The lid of a robot's sealed hull rests on a foam gasket. Along the two end walls, which are thin sheet, the gasket needs something to sit on.
- Datum: the gasket's seat, at the middle of the wall's inner face.
- End wall: 2.3 mm sheet, with clearance holes for M4 at 28 and 84 mm to each side of the middle, 6 mm below the seat.
- Side plates: inner faces 206 mm apart; their top edges are level with the seat and carry the gasket on at both ends.
- Lid: M4 screws at the middle and 56 mm to each side, 6 mm in from the wall. They reach 6.6 mm below the seat.
- Gasket: 3 mm foam, squeezed to 2 mm.
- Hosed down from outside; dry inside.
- 120 a year.

A flange folded from the 2.3 mm sheet would hold only three turns of an M4 thread, so the gasket gets a solid seat: a 12 × 12 mm bar of 6061-T6, milled and then tapped in a jig.

It is 205.8 mm long, which leaves 0.1 mm at each side plate for sealant. Three M4 threads face the lid and four face the wall. They alternate at 28 mm, so that no two holes meet inside the bar. Each thread is 7.5 mm deep, enough for the lid's screws.

With 12 mm of section, the holes run down the middle of each face and keep about 4 mm of metal on both sides.

CAD program (CadQuery, mm):

```python
"""End rail."""

import cadquery as cq

PITCH = {2.5: 0.45, 3: 0.5, 4: 0.7, 5: 0.8, 6: 1, 8: 1.25, 10: 1.5, 12: 1.75}
CORE = {2.5: 2.05, 3: 2.5, 4: 3.3, 5: 4.2, 6: 5, 8: 6.8, 10: 8.5, 12: 10.2}
HULL_W = 230
SIDE_T = 12
SIDE_OUT = HULL_W / 2
SIDE_IN = SIDE_OUT - SIDE_T
END_RAIL, END_RAIL_SCREWS, END_DECK_SCREWS = 12, (-84, -28, 28, 84), (-56, 0, 56)  # a bar along each end wall seats the deck's gasket


def tapped(body, plane, points, m, depth):
    """Blind threads, drilled two and a half pitches deeper."""
    return (
        body.copyWorkplane(cq.Workplane(plane))
        .pushPoints(points)
        .cboreHole(CORE[m], m, depth, depth + 2.5 * PITCH[m])
    )


rail = cq.Workplane("XY").box(END_RAIL, 2 * (SIDE_IN - 0.1), END_RAIL).translate((-END_RAIL / 2, 0, -END_RAIL / 2))
rail = tapped(rail, "XY", [(-END_RAIL / 2, y) for y in END_DECK_SCREWS], 4, 7.5)
rail = tapped(rail, "YZ", [(y, -END_RAIL / 2) for y in END_RAIL_SCREWS], 4, 7.5)

result = rail
```
